Under each leg of a wearable chair, something must grip wet floors, stones and jetties while it carries 736 N with the leg leaning by up to 21°. It fits the strut's flat lower end, which is the datum and has a spigot 9 mm in diameter, tapering slightly, and 5 mm long; a 12 mm washer, 1 mm thick, is screwed against the spigot's end, and its screw head adds another 3.5 mm. No metal may touch the ground, a worn piece should be replaceable with a screwdriver, and 40,000 are needed a year.

Grip and weather call for rubber, and the load on so small a foot calls for a hard one: EPDM of 85 Shore A, pressed in a mould that parts at the widest line.

The foot is 15 mm high. Spigot, washer and screw head end 9.5 mm below the strut, so 5.5 mm of rubber still stands below the metal when the foot is new. Washer and head sit in a recess just over 12 mm wide.

The bore is 0.3 mm smaller than the spigot and grips it. The rubber under the washer is 0.5 mm thicker than the space left for it, so the screw clamps the foot while the washer still seats on the spigot.

It widens from 23 mm at the strut to about 26 mm near the ground. The lower edge has a 4 mm radius, because a leaning leg stands on that edge and a sharp one would tear. A shallow ring groove forms the tread.

The part in build123d (millimetres):

```python
"""Foot. Rubber of 85 Shore A. Its washer is screwed down on the strut's spigot, well above the floor."""

from build123d import *

SPIGOT_D, SPIGOT_L = 9, 5
FOOT_D, FOOT_TOP_D, FOOT_H, FOOT_EDGE = 26, 23, 15, 4
FOOT_GRIP, FOOT_SQUEEZE = 0.3, 0.5  # on the spigot and under the washer
WASHER_D = 12


def outline(*corners, mode=Mode.ADD):
    """A polygon through corners given either way round."""
    area = sum(a[0] * b[1] - a[1] * b[0] for a, b in zip(corners, corners[1:] + corners[:1]))
    return Polygon(*(corners if area > 0 else corners[::-1]), align=None, mode=mode)


recess, bore, floor = WASHER_D / 2 + 0.25, (SPIGOT_D - FOOT_GRIP) / 2, -SPIGOT_L - FOOT_SQUEEZE
with BuildPart() as foot:
    with BuildSketch(Plane.XZ) as half:
        outline((bore, 0), (FOOT_TOP_D / 2, 0), (FOOT_D / 2 + 0.4, -FOOT_H), (recess + 0.3, -FOOT_H), (recess, floor), (bore - 0.2, floor))
        fillet(half.vertices().sort_by(Axis.X)[-1], FOOT_EDGE)
        with Locations((recess + 1.6, -FOOT_H)):  # tread groove
            Circle(0.5, mode=Mode.SUBTRACT)
    revolve(axis=Axis.Z)

result = foot.part
```
